This part holds a prosthetic knee straight. It swings on a 6 mm cross pin in the shank and catches a steel step on the thigh. The datum is the pin's axis; x is forward and z up.

- Two plastic rails carry the pin. The gap between them is 5.6 mm round the pin and 10.6 mm from z = 7.5 up. Its floor is at z = −8, with round corners.
- The rails' backs, at x = 2.5 from z = 12.5 to 22, are its forward rest.
- It moves in a channel 22.5 mm wide.
- The step's edge is at x = 10.7, z = 42. The step falls forward at 23° and turns back by about 2° as the play is taken up.
- Heel load pulls the part up with 2.4 kN. That pull must draw it in, never out.
- A coil spring, 8.1 mm inside, pushes it forward with 36 N at z = 12.5.
- As the knee straightens, the step must push it back and pass. A 5 mm pin at x = −8, z = 27 limits that swing.
- 1,500 a year, in wet and sandy use, also in salt water.

The hook overlaps the step by 3.7 mm, and its face falls forward by 21°, so the two lie nearly flat once the play is gone. The pull then passes 1.5 to 5.5 mm behind the pin and turns the hook further in.

The rails set the widths. The eye is 5 mm wide between them and 13 mm across, which leaves (13 − 6.15) × 5 = 34 mm² beside the hole, or 71 MPa on average. Above it the blade widens to 10 mm, 7.5 mm deep. The head is 18.6 mm wide, to spread the load over the step, and its wings rest on the rails' backs. A spigot 6.4 mm across centres the spring.

The hook rubs over a steel edge at each step, so I take 17-4 PH, aged at 550 °C to about 35 HRC. 420 can be made as hard, but it pits in salt water, and under a load that returns at each step a pit can start a crack. 17-4 PH resists salt far better. It can still pit where salt water stands, so the bar is passivated after drilling, and the user rinses the knee with fresh water after the sea. Milling this shape from bar would waste most of it; investment casting leaves only the 6.15 mm pin hole to drill. A 2 mm radius eases the hook's throat, where the stress peaks.

The model, in CadQuery:

```python
"""Locking bar, investment cast in 17-4 PH and aged to about 35 HRC. The sizes below put the pin's axis at x = 28, z = 100; the finished part has it at the origin."""

import math
import cadquery as cq

LATCH_PIN = (28, 100)
SHELF_Z = 129
LOCK_Z = 112.5
GROOVE_Z = 92
RAIL_X = 38
RAIL_TOP = 122
REST_X = 30.5
PIN_BOSS_Y = 2.8
BAR_X, BAR_Y, BAR_HEAD_Y, BAR_WING_Z, BAR_TOP, BAR_EDGE = (27, 34.5), 5, 9.3, 117.5, 150, 0.8
BAR_EYE_Y, BAR_EYE_TAPER, BAR_SHOULDER_Z = PIN_BOSS_Y - 0.3, (1, 3), (107.5, 110.5)  # the eye runs between the rails' bosses and tapers to clear their roots; the blade widens above them
BAR_EYE_R, BAR_EYE_DROP, BAR_NECK_R = BAR_X[1] - LATCH_PIN[0], 0.7, 3  # the eye is thickest under the pin, and blends into the back below the lock spring
HOOK_X, HOOK_THROAT_X, HOOK_ROOT_R, HOOK_CROWN_X = 42.4, 35.5, 2, 38.5
STEP, HOOK_PLAY = (38.7, 142), 1.25  # the step's edge, which the hook catches; the tip passes over it, and drops in just before the knee is straight
HOOK_RAKE = 21  # the hook falls forward, so that the pull passes behind the latch pin and draws the latch in
LATCH_HOLE_D = 6.15
LOCK_SPIGOT, LOCK_SPIGOT_R = (6.4, 1.8), 0.8  # it centres the lock spring on the bar's back


def tan(degrees):
    return math.tan(math.radians(degrees))


def on_step(x, rake, above=0):
    """The point at x of a face that is raked so from the step's edge, or from so far above it."""
    return (x, STEP[1] + above - (x - STEP[0]) * tan(rake))


def outline(*corners):
    """A polygon; a third number rounds that corner."""
    points = [c[:2] for c in corners]
    sketch = cq.Sketch().polygon(points + points[:1])
    for c in corners:
        if len(c) > 2:
            sketch = sketch.reset().vertices(cq.selectors.NearestToPointSelector((c[0], c[1], 0))).fillet(c[2])
    return sketch.reset()


def front_view(*half):
    """An outline in (y, z) from its half."""
    return outline(*half, *[(-c[0], *c[1:]) for c in reversed(half)])


def locking_bar_casting():
    """About the latch pin. A blade between the rails, with a narrow eye, and a wider head whose wings rest on their backs."""
    (back, front), (x, z), spigot, height = BAR_X, LATCH_PIN, LOCK_SPIGOT[0] / 2, LOCK_SPIGOT[1]
    tip, throat = on_step(HOOK_X, HOOK_RAKE, HOOK_PLAY), on_step(HOOK_THROAT_X, HOOK_RAKE, HOOK_PLAY)
    head = outline(
        (back, BAR_WING_Z), (REST_X, BAR_WING_Z, 1), (REST_X, RAIL_TOP + 1, 0.8), (front, RAIL_TOP + 4, 3),
        (front, SHELF_Z + 1, 8), (HOOK_THROAT_X, SHELF_Z + 6, 8), (*throat, HOOK_ROOT_R),
        (*tip, 0.4), (HOOK_X, tip[1] + 2.5, 2), (HOOK_CROWN_X, BAR_TOP, 1.5), (back + 5.5, BAR_TOP, 1.5), (back, BAR_TOP - 7, 8),
    )
    eye = z - BAR_EYE_DROP

    # the neck's arc touches the back and the eye
    neck_x = back - BAR_NECK_R - x
    neck_z = math.sqrt((BAR_EYE_R + BAR_NECK_R) ** 2 - neck_x ** 2)
    share = BAR_EYE_R / (BAR_EYE_R + BAR_NECK_R)
    blade = (
        cq.Workplane("XZ")
        .moveTo(front, eye)
        .lineTo(front, SHELF_Z - 1)
        .lineTo(back, SHELF_Z - 1)
        .lineTo(back, eye + neck_z)
        .tangentArcPoint((x + neck_x * share, eye + neck_z * share), relative=False)
        .threePointArc((x, eye - BAR_EYE_R), (front, eye))
        .close()
        .extrude(BAR_HEAD_Y, both=True)
    )
    widths = front_view(
        (BAR_EYE_Y - BAR_EYE_TAPER[0], GROOVE_Z), (BAR_EYE_Y, GROOVE_Z + BAR_EYE_TAPER[1], 3),
        (BAR_EYE_Y, BAR_SHOULDER_Z[0], 2), (BAR_Y, BAR_SHOULDER_Z[1], 2), (BAR_Y, SHELF_Z),
    )
    bar = (
        blade.intersect(cq.Workplane("YZ").placeSketch(widths).extrude(RAIL_X))
        .edges("not |X")
        .filter(lambda e: abs(e.Center().y) > 1 and e.Center().z < SHELF_Z - 2)
        .fillet(BAR_EDGE)
    )
    bar = bar.union(cq.Workplane("XZ").placeSketch(head).extrude(BAR_HEAD_Y, both=True))

    spigot_profile = outline(
        (0, -1), (spigot + LOCK_SPIGOT_R + 0.01, -1), (spigot + LOCK_SPIGOT_R + 0.01, 0),
        (spigot, 0, LOCK_SPIGOT_R), (spigot, height, 0.6), (0, height),
    )
    bar = bar.union(
        cq.Workplane(cq.Plane(origin=(back, 0, LOCK_Z), xDir=(0, 0, 1), normal=(0, -1, 0)))
        .placeSketch(spigot_profile)
        .revolve(360, (0, 0, 0), (0, 1, 0))
    )
    return bar.translate((-x, 0, -z))


result = locking_bar_casting().cut(
    cq.Workplane("XZ").circle(LATCH_HOLE_D / 2).extrude(2 * BAR_HEAD_Y, both=True)
)
```
